Two voltage regulators lie side by side on a circuit board in a small battery robot. Something has to go between their tabs and the board to carry the heat away. 200 a year.

Datum: midway between the two M3 screws that hold the tabs, which are 10.8 mm apart. Each tab is 10 mm wide. It reaches 13 mm from its screw toward the legs and 2.8 mm the other way. Both tabs are at ground potential, and so is the bare copper on the board beneath.

The nearest leg is 15.3 mm from the screws' line and is live. On the other side a terminal block begins at 6.7 mm. Across, one board edge is 10.8 mm from the datum.

Together the regulators give off 1.4 W in running and 2.5 W with the wheels held, in air of up to 35 °C. From the tabs through the board to the air we estimate 22 K/W, still to be tested.

The piece itself is too small to cool much. Its upper face is 4 cm², and at 10 W/m²K and 60 K above the air that sheds only a quarter of a watt. Its work is to spread the heat of both tabs into the board's copper, so flatness and full contact matter more than fins.

A flat plate of 2 mm aluminium does that. The 2.5 W drop only about 0.1 K through it. With the estimated 22 K/W the tabs reach 66 °C in running and 90 °C with the wheels held.

At 19 x 21.5 mm it lies under the whole of both tabs. It ends 13.5 mm from the screws toward the legs, which leaves 1.8 mm to the nearest live one, and 1.2 mm short of the terminal block. Since both tabs are ground, one plate serves both without insulation.

The outline and two 3.2 holes are laser-cut, which needs no tool. Tumbling then takes off the burr, which would hold the tabs off the plate.

The model, in CadQuery:

```python
"""Heat sink. The origin is the middle of its underside; the brief's datum lies at x = 4, and the legs are toward -x."""

import cadquery as cq

M3_CLEAR = 3.2
TO220_HOLE = 13
TO220_LEG = 4
SINK_X, SINK_Y, SINK_L, SINK_W, SINK_T, SINK_R = -26.5, -43.2, 19, 21.5, 2, 1.5
ON_MAIN = {
    "U3": (-39.5, -37.8),
    "U4": (-39.5, -48.6),
}
REGULATOR_SCREWS = [(ON_MAIN[r][0] + TO220_LEG + TO220_HOLE, ON_MAIN[r][1]) for r in ("U3", "U4")]
SINK_HOLES = [(x - SINK_X, y - SINK_Y) for x, y in REGULATOR_SCREWS]


def make_heat_sink():  # lies on the board's ground copper, under the grounded tabs of both regulators
    return (
        cq.Workplane("XY")
        .rect(SINK_L, SINK_W)
        .extrude(SINK_T)
        .edges("|Z")
        .fillet(SINK_R)
        .faces(">Z")
        .workplane(origin=(0, 0, SINK_T))
        .pushPoints(SINK_HOLES)
        .hole(M3_CLEAR)
    )


result = make_heat_sink()
```
